A lifting boom pulls outward on the top of a welded post. I need the member that takes this pull back to the elbow.

Measure x from the elbow's axis and z from the top of the frame's upper rail:
- A solid block forms the rail's inner end, from x = -25 to 35 mm; the tube rail goes on from there. Both are 50 mm wide.
- The post's near face is at x = 315 mm. It is 50 mm wide and ends at z = 195 mm, where a 3 mm cap is welded on, flush with its sides.
- The boom's pivot lies at z = 168 mm, just beyond the post.

With the cylinder stalled, the horizontal pull at the pivot reaches 3.0 kN. The space above the rail is free. The part is welded in and painted, indoors. 300 a year.

A straight diagonal takes the pull without bending the post, provided it meets the post near the pivot's height. From x = 16 mm on the rail, a 30° slope reaches the post at 299 × tan 30° = 173 mm, 5 mm from the pivot's level.

The force along it is 3.0 / cos 30° = 3.5 kN. Rectangular tube 50 × 40 × 4 in S235 has about 615 mm², so it sees only 6 MPa. The section follows the joints: 50 mm wide lies flush with rail, block and post.

Both ends are saw cuts, one flat on the rail and one upright on the post, 345 mm apart along the centre line. The upright one is 46 mm tall and ends 0.7 mm above the post, on the edge of its cap, so the top weld runs along the cap's seam. The shallow lower cut makes a foot 80 mm long, from x = -24 to 56 mm. It covers the solid block and runs on over the rail, which gives a long weld. A 4 mm hole at mid-length lets the air out.

The model, in CadQuery:

```python
"""Tie, drawn lying along X. Its origin is the middle of the lower cut, which sits on the rail's top at x = 16 from the elbow's axis; there the tube is tilted up by 30 degrees."""

import math
import cadquery as cq

VENT = 4  # lets the hot air out of a tube that is welded shut
FRAME_W, RAIL_H = 50, 40
RAIL_WALL = 4
POST_X = 315
TIE_SLOPE, TIE_X = 30, 16
TIE_L = (POST_X - TIE_X) / math.cos(math.radians(TIE_SLOPE))


def tan(degrees):
    return math.tan(math.radians(degrees))


def box_section(w, h, wall, x, length):
    """Cold-formed hollow section along X; its corners are twice the wall."""
    plane = cq.Workplane("YZ", origin=(x, 0, 0))
    outer = plane.rect(w, h).extrude(length).edges("|X").fillet(2 * wall)
    inner = plane.rect(w - 2 * wall, h - 2 * wall).extrude(length).edges("|X").fillet(wall)
    return outer.cut(inner)


def frame_tube(w, h, wall, length, start=0, end=0):
    """A vented length of tube along X, its ends sawn at these bevels."""
    sawn = (
        cq.Workplane("XZ")
        .polyline([
            (-h * tan(start), -h),
            (length - h * tan(end), -h),
            (length + h * tan(end), h),
            (h * tan(start), h),
        ])
        .close()
        .extrude(w, both=True)
    )
    vent = cq.Workplane("XY", origin=(length / 2, 0, 0)).circle(VENT / 2).extrude(-h)
    return box_section(w, h, wall, -h, length + 2 * h).intersect(sawn).cut(vent)


TIE_TUBE = dict(w=FRAME_W, h=RAIL_H, wall=RAIL_WALL, length=TIE_L, start=TIE_SLOPE - 90, end=TIE_SLOPE)

result = frame_tube(**TIE_TUBE)
```
